Two thin video antennas leave a quadcopter's transmitter sideways. Left loose, they could swing into the propellers. This part steadies both.

Datum: midway between the two front standoffs, on the main plate; the part is symmetrical.

- Standoffs: 5 mm in diameter, 20.5 mm to each side, with the deck 20 mm above the plate. The deck goes on last.
- Antenna stalks: 2.2 mm in diameter, level at 9 mm height. Each passes a point 37.0 mm out and 0.4 mm ahead, and runs outward, 40 degrees toward the tail.
- The stalks are already plugged in when this part is fitted from above; no tools.
- The transmitter, 37.8 mm wide and 14.4 high with 2 mm corners, ends 3.2 mm ahead of the standoff line. A cover begins 4.2 mm behind it.
- Each antenna weighs 3.7 g; landings reach 5 g.
- Propeller wind and vibration; 200 a year.

Standoffs and deck can hold the part without a screw. Two sleeves, bored 5.2 mm, slide down over the standoffs. They are 19.8 mm high, so the deck keeps them in place with 0.2 mm of play.

A web, 3 mm wide and 3.8 mm deep, joins the sleeves and runs on to the antennas. It lies at the top, from 16 mm up, so that it goes on over the plugged-in stalks.

From each end of the web a fork hangs down, square to its stalk and 8 mm long along it. The slot is 1.6 mm wide and flares at the tip, so the 2.2 mm stalk pushes each tine out by 0.3 mm and snaps into a round seat. A 1.2 mm tine bending over 7.8 mm sees 3 x 1.2 x 0.3 / (2 x 7.8²) = 0.9% strain, which PA12 stands many times.

With its slanted forks it suits powder printing, which needs no supports.

The model, in FreeCAD:

```python
"""Antenna holder. About the aircraft's centre, from the top of the main plate."""

import math

import FreeCAD as App
import Part
from FreeCAD import Vector

ARM_T, PLATE_T, BAY_H = 8, 2.5, 20
ARM_SCREW_L = 16
ARM_Z = ARM_SCREW_L - PLATE_T - ARM_T  # it stands on the tips of the arm screws
ARM_TOP = ARM_Z + ARM_T
BAY_Z = ARM_TOP + PLATE_T
POST_X = (-43.8, 43.8, 110.3)
POST_Y = 20.5
LEAD_IN = 0.3
VIDEO_SIZE = (44, 37.8, 14.4)
SKIRT_H = BAY_H - 0.2
STALK_AT, STALK_D, STALK_BEND, STALK_L = (-51.5, BAY_Z + 9), 2.2, 40, 53  # the heads lie in the lane between the discs, 16 from the blades
STALK_PLUG, STALK_RADIUS = (3.8, 5), 12
HOLDER_BORE, HOLDER_WALL, HOLDER_WEB = 5.2, 1.2, (3, 3.8)  # the stalks snap into forks on the front standoffs
FORK_AT, FORK_L, FORK_GAP, FORK_TIP = 7, 8, 1.6, 2.6


def polar(r, angle):
    """The point r along a ray."""
    a = math.radians(angle)
    return Vector(r * math.cos(a), r * math.sin(a), 0)


def stalk():
    """The straight run of a video antenna whose plug points along -x."""
    start = Vector(STALK_PLUG[1], STALK_RADIUS, 0) + polar(STALK_RADIUS, STALK_BEND - 90)
    return Part.LineSegment(start, start + polar(STALK_L, STALK_BEND))


def stalk_at(side):
    return App.Placement(
        Vector(STALK_AT[0], side * VIDEO_SIZE[1] / 2, STALK_AT[1]),
        App.Rotation(Vector(0, side, 0), Vector(1, 0, 0), Vector(0, 0, -side), "ZXY"),
    )


post, (wide, deep), high = Vector(POST_X[0], POST_Y, 0), HOLDER_WEB, STALK_AT[1] - BAY_Z
seat = stalk_at(1).multVec(stalk().value(FORK_AT))
fork = App.Placement(
    Vector(seat.x, seat.y, 0),
    App.Rotation(polar(1, 180 - STALK_BEND), Vector(0, 0, 1), polar(1, 90 - STALK_BEND), "ZXY"),
)
side, under, tip = FORK_GAP / 2 + HOLDER_WALL, SKIRT_H - deep, high - FORK_TIP

holder = Part.makeCylinder(HOLDER_BORE / 2 + HOLDER_WALL, SKIRT_H, post)
web = Part.makeBox(wide, seat.y, deep, Vector(post.x - wide / 2, 0, under))

# The fork is drawn with y up and z along the stalk
prongs = Part.makeBox(2 * side, SKIRT_H - tip, FORK_L, Vector(-side, tip, -FORK_L / 2))
slot = [(FORK_GAP / 2, under), (FORK_GAP / 2, tip + 1), (FORK_GAP / 2 + 0.6, tip)]
outline = slot[::-1] + [(-x, z) for x, z in slot]
points = [Vector(x, z, -FORK_L / 2) for x, z in outline]
gap = Part.Face(Part.makePolygon(points + points[:1])).extrude(Vector(0, 0, FORK_L))
seat_bore = Part.makeCylinder(STALK_D / 2, FORK_L, Vector(0, high, -FORK_L / 2))
prongs = prongs.cut(gap).cut(seat_bore).transformed(fork.toMatrix())

holder = holder.multiFuse([web, prongs]).removeSplitter()
holder = holder.cut(Part.makeCylinder(HOLDER_BORE / 2, SKIRT_H, post))
holder = holder.cut(Part.makeCone(HOLDER_BORE / 2 + LEAD_IN, HOLDER_BORE / 2, LEAD_IN, post))
holder = holder.fuse(holder.mirror(Vector(0, 0, 0), Vector(0, 1, 0))).removeSplitter()

result = holder
Part.show(result)
```
